An aluminium piston runs in a hard-anodised, polished aluminium bore and must never touch it. This ring sits on the piston and carries it.

- Bore: 32 mm diameter.
- Piston: 31.7 mm diameter, with a groove 29.5 mm at the root and 2 mm wide. The ring has to go over the 31.7 mm land without tools that could scratch it.
- A separate O-ring does the sealing.
- Motion: 20 mm strokes, five million cycles, greased once.
- Load: 0.7 N of weight, plus the robot's accelerations.
- Temperature: 5 to 60 °C.
- Number needed: 3,000 a year.

Two aluminium faces would gall, so the bearing is acetal, which runs on a polished anodised bore with little grease.

The ring is 31.88 mm outside and 29.5 mm inside, so it stands 0.09 mm proud of the piston. Its clearance to the bore is 0.06 mm all round. The piston can shift by that much at the ring and still keep its metal off the wall there.

One slit lets it spring open over the land and close into the groove. The slit is 1.5 mm wide: warming by 40 °C lengthens the ring by about 0.4 mm, so its ends never meet and it cannot jam. A leak through the slit doesn't matter, since the O-ring seals. At 1.9 mm width it has 0.1 mm of end play.

It is turned from tube and then slit.

The part in build123d (millimetres):

```python
"""Wear ring."""

from build123d import *

WEAR_GROOVE_D = 29.5
WEAR_D, WEAR_W, WEAR_SLIT = 31.88, 1.9, 1.5
d = WEAR_D
bore = WEAR_GROOVE_D
width = WEAR_W
slit = WEAR_SLIT

with BuildPart() as ring:
    with BuildSketch():
        Circle(d / 2)
        Circle(bore / 2, mode=Mode.SUBTRACT)
        Rectangle(d, slit, align=(Align.MIN, Align.CENTER), mode=Mode.SUBTRACT)
    extrude(amount=width)

result = ring.part
```
